An inverter hangs on four pegs, two a side. Please design the right-hand upright of its wall bracket, for outdoor use.

Sizes are from the wall and from the inverter's centre plane. The two pegs lie 57 mm off the wall, one 302 mm above the other. They taper from 12.6 to 11.8 mm, and reach inward from the rail's face at 430 mm to 414 mm. Allow 3 mm of side play each way. The inverter is lowered on from above. A locking screw, M5, then comes through the rail 39 mm off the wall and 8 mm below the upper peg, and its tip must catch the upright.

A tie bar joins the two uprights 149 mm above the lower peg, with M5 screws at 365 and 381 mm. Inward of 385 mm only 24 mm is free in front of the wall. The installer uses M10 bolts.

Each peg brings 1.0 kN down. The upper one also pulls 0.9 kN off the wall, and the lower one pushes as much toward it. We make 20,000 a year.

I press it from one 6 mm blank: a flat strip 34 mm wide on the wall, with an arm bent forward at each peg. Each arm gets its own wall bolt close by, so the strip between them only keeps the spacing and takes the tie bar's screws.

The upper arm's pull sets the thickness. It acts 34 mm from the bolt, or 38 mm with the bolt at the inner end of its slot, where the slot leaves 23 mm of width. 900 N × 38 mm / (23 × 6² / 6) gives 248 MPa. That is over the yield of plain S235, so I take S355. The downward load adds some 70 MPa by my estimate, which makes about 320 MPa, still to be tested.

The peg slots are 13 mm wide and open above, with 3 mm lead-ins, so the inverter finds its seat as it is lowered. A 7 mm hole in the upper arm takes the locking screw's tip. The bolt slots are 18 × 11 mm. They forgive a hole that is 4 mm off sideways, but only 0.5 mm in height, so the wall is best drilled through the slots, with the bracket held in its place. Hot-dip zinc covers the cut edges too. It would clog the two M5 threads, so they are tapped after dipping.

The part in build123d (millimetres):

```python
"""Wall plate right."""

from functools import cache
from build123d import *

def grid(columns, rows):
    return [(a, b) for b in rows for a in columns]


def row(count, pitch, middle=0):
    return [middle + (k - (count - 1) / 2) * pitch for k in range(count)]


def seen_from(origin, points):
    return [(p[0] - origin[0], p[1] - origin[1], *p[2:]) for p in points]


RAIL_X = 442
RAIL_DEPTH = 12
LOCK_AT = (321, 590)
LOCK_HOLE = 7
PEG_Y = 303
UPPER_PEG_Z = 598
LOWER_PEG_Z = 296
PEG_D = 13
WALL_Y, PLATE_T, PLATE_X, PLATE_W, PLATE_R, PLATE_BEND_R = 360, 6, 373, 34, 4, 9
TAB_PLAY, TAB_Y, TAB_Z, PEG_SEAT, PEG_LEAD_IN = 3, 288, (-20, 14), 6.2, 3
TAB_X = RAIL_X - RAIL_DEPTH - TAB_PLAY
WALL_SLOT = (18, 11)
WALL_BOLT_X = 390
TIE_Z = 445
TIE_SCREWS = row(2, 16, PLATE_X)
ACROSS = {"x": (Plane.YZ, 1), "y": (Plane.XZ, -1), "z": (Plane.XY, 1)}
CUT = Mode.SUBTRACT


def oblong(width, height, radius=0, at=((0, 0),)):
    with BuildSketch() as sketch:
        with Locations(*at):
            if radius >= min(width, height) / 2:
                SlotOverall(max(width, height), min(width, height), rotation=90 * (height > width))
            elif radius:
                RectangleRounded(width, height, radius)
            else:
                Rectangle(width, height)
    return sketch.sketch


def discs(diameter, at=((0, 0),)):
    with BuildSketch() as sketch:
        with Locations(*at):
            Circle(diameter / 2)
    return sketch.sketch


def outline(corners):
    """A polygon; a corner's third value is its radius."""
    with BuildSketch() as sketch:
        Polygon(*[c[:2] for c in corners], align=None)
        for a, b, radius in [c for c in corners if len(c) > 2 and c[2]]:
            fillet(sketch.vertices().sort_by_distance((a, b, 0))[0], radius)
    return sketch.sketch


def folded(points, thickness, radius=None):
    """The section of a sheet with square bends along its middle line; the inside radius is one thickness unless given."""
    points, radius = [Vector(p) for p in points], radius or thickness
    ways = [(b - a).normalized() for a, b in zip(points, points[1:])]
    sides = {1: [], -1: []}
    for point, before, after in zip(points, [Vector()] + ways, ways + [Vector()]):
        normal, turn = Vector(0, 0, 1).cross(before + after), round(before.cross(after).Z)
        for side, corners in sides.items():
            corner = point + normal * side * thickness / 2
            corners.append((corner.X, corner.Y, abs(turn) * (radius if turn == side else radius + thickness)))
    return outline(sides[-1] + sides[1][::-1])


def pad(sketch, start, end, along="z", draft=0, mode=Mode.ADD):
    """Extrudes a sketch along an axis, narrowing from start by the draft. Sketches across x are in (y, z), across y in (x, z)."""
    plane, way = ACROSS[along]
    with BuildPart() as feature:
        extrude(sketch, amount=abs(end - start), dir=(0, 0, 1), taper=draft)
        if way * (end - start) < 0:
            mirror(about=Plane.XY, mode=Mode.REPLACE)
    add(plane.offset(way * start) * feature.part, mode=mode)


def pocket(sketch, start, end, along="z", draft=0):
    pad(sketch, start, end, along, draft, CUT)


def between(across, up, radius=0):
    """A rectangle between two values each way."""
    return oblong(abs(across[1] - across[0]), abs(up[1] - up[0]), radius, [(sum(across) / 2, sum(up) / 2)])


def peg_slot():
    """Open above, with a lead-in; the origin is the peg's axis."""
    half, top = PEG_D / 2, TAB_Z[1]
    with BuildSketch() as sketch:
        add(outline([(0, half - PEG_SEAT), (half, half - PEG_SEAT), (half, top - PEG_LEAD_IN), (half + PEG_LEAD_IN, top), (0, top)]))
        mirror(about=Plane.YZ)
        add(discs(PEG_D, [(0, half - PEG_SEAT)]))
    return sketch.sketch


def wall_plate_pressing():
    """An upright of the wall bracket; each of its two arms takes a rail's peg and has a wall bolt of its own. y = 0 is the wall, z = 0 the tie bar."""
    edges, half = row(2, PLATE_W, PLATE_X), PLATE_T / 2
    arm = folded([(edges[0], -half), (TAB_X - half, -half), (TAB_X - half, TAB_Y - WALL_Y)], PLATE_T, PLATE_BEND_R)
    pegs = (LOWER_PEG_Z - TIE_Z, UPPER_PEG_Z - TIE_Z)
    with BuildPart() as part:
        pad(between(edges, pegs), 0, -PLATE_T, "y")
        for z in pegs:
            pad(arm, z + TAB_Z[0], z + TAB_Z[1])
        fillet(part.edges().filter_by(Axis.Y).filter_by_position(Axis.X, 0, edges[1] + PLATE_R), PLATE_R)
        fillet(part.edges().filter_by(Axis.X).group_by(Axis.Y)[0], PLATE_R)
        for z in pegs:
            pocket(Pos(PEG_Y - WALL_Y, z) * peg_slot(), TAB_X, TAB_X - PLATE_T, "x")
            pocket(oblong(*WALL_SLOT, WALL_SLOT[1] / 2, [(WALL_BOLT_X, z + sum(TAB_Z) / 2)]), 0, -PLATE_T, "y")  # for a wall bolt M10
        pocket(discs(LOCK_HOLE, seen_from((WALL_Y, TIE_Z), [LOCK_AT])), TAB_X, TAB_X - PLATE_T, "x")  # the lock screw's tip keeps the peg in its slot
    return part.part


@cache
def make_wall_plate_right():
    with BuildPart() as part:
        add(wall_plate_pressing())
        pocket(discs(5, grid(TIE_SCREWS, [0])), 0, -PLATE_T, "y")  # M5
    return part.part


result = make_wall_plate_right()
```
